A wheeled walking frame needs a rear post that joins its upper frame to a caster set further back. Take the floor under the post's upright part as datum, x forward and z up. A round 23.2 mm leg of the upper frame slides in from above, down to z 623, and two M6 bolts running fore and aft lock it at z 779 and 731; that frame's shoulder comes down to z 797. A 28 mm rail joins from the front at z 410. A 25 mm brace joins at z 694 and again at x -140, z 276. The caster's 23.6 mm plug enters 25 mm upright from below at x -286, with its seat at z 123. The wheel can trail 43 mm further back and push up with 900 N when the frame rocks onto it. Indoor use, wiped with disinfectant; 600 a year.

The same tube has to guide a sliding leg at one end and hold a plug at the other, so I take 28 × 2 mm: its 24 mm bore leaves 0.8 mm of play for the leg and 0.4 mm for the plug. One bent tube does without a joint at the kink. It turns back at z 350, runs down at 28° through the brace's lower point, and turns upright again over the caster.

Both bends have a 52 mm radius. That leaves about 44 mm straight at the foot for the 25 mm plug, and the upper bend starts well below the sliding leg.

The brace shortens the wheel's lever to 146 + 43 = 189 mm. The stress there is 900 × 189 / 992 = 171 MPa, about half the yield of S355. The two 6.6 mm bolt holes are drilled after bending.

CAD program (build123d, mm):

```python
"""Rear post."""

from math import radians, tan
from build123d import *

CLEAR = {3: 3.4, 4: 4.5, 5: 5.5, 6: 6.6, 8: 9}  # clearance holes
TUBE_D, TUBE_WALL = 28, 2
POST_PITCH = 430
POST_TOP = 793
LEG_BEND = 52
LEG_KINK_Z, LEG_SLOPE, CASTER_X, CASTER_H = 350, 28, -716, 120
LOCK_Z = 779
LOCK_PITCH = 24
PLUG_FLANGE = 3


def bore_at(point, way, d, length=60, centred=True):
    """Cuts a round hole along way, in the part being built."""
    with Locations(Plane(point, z_dir=way)):
        Cylinder(d / 2, length, align=(Align.CENTER, Align.CENTER, Align.CENTER if centred else Align.MIN), mode=Mode.SUBTRACT)


def bent_tube(path, radius, d=TUBE_D, wall=TUBE_WALL):
    with BuildPart() as tube:
        with BuildLine() as centre:
            FilletPolyline(*path, radius=radius)
        with BuildSketch(Plane(path[0], z_dir=Vector(path[1]) - Vector(path[0]))):
            Circle(d / 2)
            Circle(d / 2 - wall, mode=Mode.SUBTRACT)
        sweep(path=centre.wire())
    return tube.part


X = (1, 0, 0)
POST_BOLTS = [LOCK_Z, LOCK_Z - 2 * LOCK_PITCH]
on_leg = lambda x: (x + POST_PITCH, 0, LEG_KINK_Z + (x + POST_PITCH) * tan(radians(LEG_SLOPE)))
REAR_POST = [(0, 0, POST_TOP), (0, 0, LEG_KINK_Z), on_leg(CASTER_X), (CASTER_X + POST_PITCH, 0, CASTER_H + PLUG_FLANGE)]

with BuildPart() as post:
    add(bent_tube(REAR_POST, LEG_BEND))
    for z in POST_BOLTS:
        bore_at((0, 0, z), X, CLEAR[6])

result = post.part
```
